- Closes an opening under a drone's right wing, flush, and carries the elevon's servo.
- Datum: the elevon's hinge at its horn; x forward, y outboard along the hinge, z up.
- Opening: x = 44 to 108, y = −10 to 48, corners 6 mm. The 1.2 mm skin's inside lies at z = −11.3 (x = 44), −13.0 (76) and −13.6 (108).
- A ledge behind it leaves x = 46 to 106 free. It takes 2.2 mm screws 5 mm in from each corner.
- Upper skin: 13 mm above the hinge or more.
- Servo: on its side, output at x = 86, z = 0, facing inboard. Ears rest at y = 15.4; holes at x = 51.15 and 100.65, z = ±5. Case x = 55.7 to 96.1.
- Its 26 mm arm, at y = 0, holds the rod's pin at x = 77, z = −24 in neutral, and swings 20° each way.
- Servo peak: 2 N m.
- Spray, sun. 20 a year.

Mounting the servo on the hatch means that four screws and the rod's pin free both. The plate follows the wing's curve and carries posts, so I print it in nylon powder, then seal and paint it.

The plate is 1.34 mm thick, flush outside and resting on the ledge, with 0.4 mm of gap round its edge. Two posts, 9 mm deep, stand either side of the servo case with 0.3 mm of play. They rise to z = 9.5, enough to hold both screws of each ear and still clear the upper skin. They also pass the ledge's opening by more than 1 mm.

At peak the servo's torque puts 2 N m / 49.5 mm = 40 N on each post, up on one and down on the other. The rod runs along x, so its lever is 24 mm in neutral and only 19.5 mm at the aft end of the swing. There it pulls 2 N m / 19.5 mm = 103 N, which adds 51 N along x to each post. The hatch screws share it at 26 N each on average; it runs 19 mm inboard of their middle, so the two inboard ones take 36 N.

The arm reaches out through a slot 30 mm long and 5 mm wide, from x = 62 to 92, which covers its whole swing.

CAD program (CadQuery, mm):

```python
"""Right servo hatch.

Built as the left one and mirrored, in the aircraft's axes: x forward, y left, z up from the wing plane.
The hinge at the horn lies at (-192, -982, 1.7) there, and the hinge line is swept back by 23.4 degrees.
"""

import math
import cadquery as cq

WING_WALL = 1.2
BOND = 0.14  # glue line
LAND = 4  # glued width of a trailing edge
WING_ROWS = [(400, 337, -1, 0, 30, 4, 2, 19, 4, 2),
             (1500, -254, -478, 0, 19, 4, 2, 12, 4, 2)]
SERVO = dict(length=40.4, width=20, ears=54.5, pitch=49.5, across=10, up=10, axis=10.1, collar=1.6, spline=(5.9, 3.8))
HORN_Y = 982
ELEVON_CHORD = 60
HINGE_Z = 1.7
ELEVON_ROD = 86
SERVO_HATCH = ((44, 108), (-10, 48))


def stations(first, last, step):
    count = max(round(abs(last - first) / step), 1)
    return [first + (last - first) * k / count for k in range(count + 1)]


def wing_line(y):
    """The values at a station, on straight lines between the rows."""
    a, b = WING_ROWS
    return [p + (q - p) * (y - a[0]) / (b[0] - a[0]) for p, q in zip(a[1:], b[1:])]


def height(x, y):
    """The inside of the lower skin over a point of the plan."""
    nose, tail, parting, *halves = wing_line(y)
    depth, blunt, full = halves[3:]
    part = min(max((nose - x) / (nose - tail), 0), 1)
    return parting - (BOND / 2 + depth * math.sqrt(1 - (1 - part) ** blunt) * (1 - part**full))


def normal(x, y):
    """The way out of the lower skin."""
    rise_x = height(x + 0.5, y) - height(x - 0.5, y)
    rise_y = height(x, y + 0.5) - height(x, y - 0.5)
    return cq.Vector(rise_x, rise_y, -1).normalized()


def lifted(x, y, lift):
    return height(x, y) + lift / normal(x, y).z


def curve(points):
    return cq.Edge.makeSpline(points, parameters=list(range(len(points))))


def slab(xs, ys, low, high):
    """A rectangle of the plan that follows the skin, between two lifts."""
    sections = []
    for y in stations(*ys, 14):
        a, b = [[cq.Vector(x, y, lifted(x, y, lift)) for x in stations(*xs, 14)] for lift in (low, high)]
        sections.append(cq.Wire.assembleEdges([
            curve(a),
            cq.Edge.makeLine(a[-1], b[-1]),
            curve(b[::-1]),
            cq.Edge.makeLine(b[0], a[0]),
        ]))
    return cq.Workplane(obj=cq.Solid.makeLoft(sections))


HINGE_SWEEP = math.atan2(WING_ROWS[0][2] - WING_ROWS[1][2], WING_ROWS[1][0] - WING_ROWS[0][0])
HINGE_X = wing_line(HORN_Y)[1] - LAND + ELEVON_CHORD / math.cos(HINGE_SWEEP)

# At the horn: y runs along the hinge to the left, x points forward.
hinge_frame = cq.Plane(
    origin=(HINGE_X, HORN_Y, HINGE_Z),
    xDir=(math.cos(HINGE_SWEEP), math.sin(HINGE_SWEEP), 0),
    normal=(0, 0, 1),
)

spline_top = SERVO["up"] + SERVO["collar"] + SERVO["spline"][1]
elevon_servo = cq.Plane(
    origin=hinge_frame.toWorldCoords((ELEVON_ROD, spline_top, 0)),
    xDir=hinge_frame.xDir,
    normal=hinge_frame.yDir * -1,
)


def through(x0, x1, y0, y1, radius):
    """A rounded rectangle of the hinge's plan, as a tall block."""
    return (
        cq.Workplane(hinge_frame)
        .center((x0 + x1) / 2, (y0 + y1) / 2)
        .rect(x1 - x0, y1 - y0)
        .extrude(300, both=True)
        .edges("|Z")
        .fillet(radius)
    )


def under_servo(low, high):
    middle = hinge_frame.toWorldCoords((sum(SERVO_HATCH[0]) / 2, sum(SERVO_HATCH[1]) / 2, 0))
    return slab((middle.x - 50, middle.x + 50), (middle.y - 49, middle.y + 49), low, high)


(x0, x1), (y0, y1) = SERVO_HATCH
hatch = under_servo(-BOND, WING_WALL).intersect(through(x0 + 0.4, x1 - 0.4, y0 + 0.4, y1 - 0.4, 5.6))

# posts for the servo's ears
inner = SERVO["length"] / 2 + 0.3
outer = SERVO["ears"] / 2 + 1.5
bottom, top = -17, SERVO["width"] / 2 - 0.5
posts = (
    cq.Workplane(elevon_servo)
    .center(SERVO["axis"] - SERVO["length"] / 2, 0)
    .pushPoints([(way * (inner + outer) / 2, (bottom + top) / 2) for way in (1, -1)])
    .rect(outer - inner, top - bottom)
    .rarray(SERVO["pitch"], SERVO["across"], 2, 2)
    .circle(2.3 / 2)
    .extrude(-9)
    .cut(under_servo(0.4, 12))
)
hatch = hatch.union(posts)

# slot for the horn
hatch = hatch.cut(through(ELEVON_ROD - 24, ELEVON_ROD + 6, -2.5, 2.5, 2))

# screws, square to the skin
for corner in [(x, y, 0) for x in (x0 + 5, x1 - 5) for y in (y0 + 5, y1 - 5)]:
    spot = hinge_frame.toWorldCoords(corner)
    out = normal(spot.x, spot.y)
    place = cq.Vector(spot.x, spot.y, height(spot.x, spot.y)) + out * (WING_WALL + 1)
    hatch = hatch.cut(cq.Workplane(cq.Plane(origin=place, normal=out)).circle(2.5 / 2).extrude(-4))

result = hatch.mirror("XZ")
```
